In a cap gripper, a rod pushed down along the spindle axis must close two jaws symmetrically, and this part converts the motion. Datum is the point on the axis level with the jaws' cross pins. The pins are hardened, 4 mm in diameter, and stay at that level. They stand at x = ±19 mm when open and must reach ±8 mm after 19 mm of downward stroke. The rod is 8 mm thick, ends in an M4 thread reaching 7 mm down, and its shoulder sits 27 mm above datum when open. The pocket around the part is 54 mm wide, with its ceiling 28 mm above datum. Each jaw has a 6.4 mm wide slot for the part, with a floor 26 mm below datum and 3 mm radii in the floor's corners. The rod pushes with up to 450 N, at every tube. We build 200 grippers a year, for a dry, clean chamber.

Moving each pin 11 mm in 19 mm of stroke calls for two straight slots, 30 degrees from vertical. They are 4.2 mm wide for the 4 mm pins and run about 0.5 mm past each end of travel, so the pins never strike the slot ends.

Without friction each pin carries 450 / (2 x 0.5) = 450 N on a line 6 mm long. The contact pressure is about 0.418 x √(75 x 200,000 / 2) = 1,140 MPa. Soft stainless would dent, so the plate is 420, hardened after milling. Both slots are cut in one set-up, so that the jaws close about one centre.

The plate is 6 mm thick, which leaves 0.2 mm a side in the jaws' slots. It is 51 mm wide and tapers to 22 mm at the top. Its lower edge is 5 mm below datum, so it stops 2 mm above the jaws' floor when closed. At that height the floor's radii narrow the slot to 6.06 mm, so square lower edges would have only 0.03 mm a side, and a plate slightly off centre would jam before the jaws are shut. Both long lower edges therefore have a 1 mm chamfer, which keeps the 0.2 mm. The M4 hole leaves only 1 mm of wall on each face, enough for a thread loaded mainly by the rod's shoulder.

The part in CadQuery (millimetres):

```python
"""Cam, drawn in its open position. z = 0 is 71 mm below the datum, which is at CAM_PIN_Z."""

import math

import cadquery as cq

JAW_W = 16
JAW_OPEN = 19
CAM_PIN_Z = 71
CAM_STROKE = 19
CAM_T = 6
CAM_TOP = CAM_PIN_Z + CAM_STROKE + 8
CHAMFER = 1  # on the long lower edges, clears the radii in the jaws' slots
SIDES = (1, -1)

wide, top = JAW_OPEN + 6.5, CAM_TOP
cam = (
    cq.Workplane("XZ")
    .polyline([
        (-wide, CAM_PIN_Z - 5),
        (wide, CAM_PIN_Z - 5),
        (wide, CAM_PIN_Z + 3),
        (11, top),
        (-11, top),
        (-wide, CAM_PIN_Z + 3),
    ])
    .close()
    .extrude(CAM_T / 2, both=True)
    .edges("|Y")
    .fillet(2)
)

for s in SIDES:
    middle = (s * (JAW_OPEN + JAW_W / 2) / 2, CAM_PIN_Z + CAM_STROKE / 2)
    dx, dz = s * JAW_OPEN - middle[0], CAM_PIN_Z - middle[1]
    slot = (
        cq.Workplane("XZ")
        .center(*middle)
        .slot2D(2 * 1.05 * math.hypot(dx, dz) + 4.2, 4.2, math.degrees(math.atan2(dz, dx)))
        .extrude(CAM_T, both=True)
    )
    cam = cam.cut(slot)

bore = cq.Workplane("XY", origin=(0, 0, top)).circle(4 / 2).extrude(-10)
cam = cam.cut(bore)

# Wedges cut the chamfers, as .chamfer() would run on round the whole outline
low = CAM_PIN_Z - 5
for s in SIDES:
    wedge = (
        cq.Workplane("YZ")
        .polyline([
            (s * (CAM_T / 2 - 2 * CHAMFER), low - CHAMFER),
            (s * (CAM_T / 2 + CHAMFER), low - CHAMFER),
            (s * (CAM_T / 2 + CHAMFER), low + 2 * CHAMFER),
        ])
        .close()
        .extrude(2 * wide, both=True)
    )
    cam = cam.cut(wedge)

result = cam
```
